The front of a magazine lift's column is open, 144 mm wide, because two arms reach through it to the table; a cover is needed that keeps sleeves and broken pieces of strip out of the space between them. From the column's middle and its underside, the arms are 14 mm wide, stand 60 to each side and travel 200 up and down; M4 threads lie in the column's front face 40 to each side, at 7.5 and 399 up, and the column ends at 405. There the lift's motor stands on it and overhangs the front face by 2.5 mm, from 11.5 mm right of the middle outward. Behind that face the lift's slider passes at 6 mm, in front the table's back plate passes at 20, and 80 covers go into a year's machines.

Only a strip between two moving arms can be covered, so the part is a flat plate, 100 × 403 mm, laser cut from 1.5 mm brushed stainless sheet. It needs no bend and no paint.

The arms set the width. Their inner sides are 53 mm from the middle and the plate ends at 50, which leaves 3 mm on each side. Slots of 22 mm stay open for the arms, so this is a cover and no complete guard against fingers.

It lies on the column's front face, outside the slider's 6 mm of room, and with its screws' heads takes up less than 4 of the 20 mm in front.

The lower edge is held 1 mm above the column's underside, so that the plate can't touch what the column stands on before it lies against its seats. The top edge is at 404, 1 mm below the column's, because the motor overhangs the plate there. Level with the column's top the plate would have no gap to the motor at all, and one that sits slightly high would strike it and couldn't reach its seats. The corners are rounded to 2 mm.

CAD program (build123d, mm):

```python
"""Column cover."""

from build123d import *

UP = (0, 0, 1)
FRONT = (0, -1, 0)
BACK = (0, 1, 0)


def both(half, middle=0):
    return (middle - half, middle + half)


def grid(us, vs):
    return [(u, v) for u in us for v in vs]


CLEARANCE = {3: 3.4, 4: 4.5, 5: 5.5, 6: 6.6, 8: 9, 10: 11}
SHEET = 1.5
COLUMN_H = 405
FOOT_T = 15
HEAD_T = 12
COVER_W = 100
COVER_XS, COVER_ZS = both(40), (FOOT_T / 2, COLUMN_H - HEAD_T / 2)


def plane_at(way, level):
    return Plane.YZ.offset(level) if way[0] else Plane.XZ.offset(-level) if way[1] else Plane.XY.offset(level)


def pad(way, level, outline, length, mode=Mode.ADD):
    """Extrudes a polygon; a third number at a corner is its radius."""
    with BuildSketch(plane_at(way, level)) as sketch:
        Polygon(*[corner[:2] for corner in outline], align=None)
        for u, v, radius in [corner for corner in outline if len(corner) > 2 and corner[2]]:
            fillet(sketch.vertices().sort_by_distance((u, v, 0))[0], radius)
    extrude(sketch.sketch, amount=length, dir=way, mode=mode)


def block(xs, ys, zs, radius=0, way=UP, mode=Mode.ADD):
    """Extrudes a rectangle between limits; radius rounds the edges that run along way (UP, BACK or RIGHT)."""
    us, vs, span = (ys, zs, xs) if way[0] else (xs, zs, ys) if way[1] else (xs, ys, zs)
    pad(way, min(span), [(us[i], vs[j], radius) for i, j in ((0, 0), (1, 0), (1, 1), (0, 1))], abs(span[1] - span[0]), mode)


def boss(way, level, points, d, length, mode=Mode.ADD):
    with BuildSketch(plane_at(way, level)) as sketch:
        with Locations(*points):
            Circle(d / 2)
    extrude(sketch.sketch, amount=length, dir=way, mode=mode)


def drill(way, level, points, d, depth):
    boss(way, level, points, d, depth, Mode.SUBTRACT)


with BuildPart() as part:
    block(both(COVER_W / 2), (-SHEET, 0), (1, COLUMN_H - 1), 2, BACK)  # clear of the motor, which overhangs its top edge
    drill(FRONT, 0, grid(COVER_XS, COVER_ZS), CLEARANCE[4], SHEET)

result = part.part
```
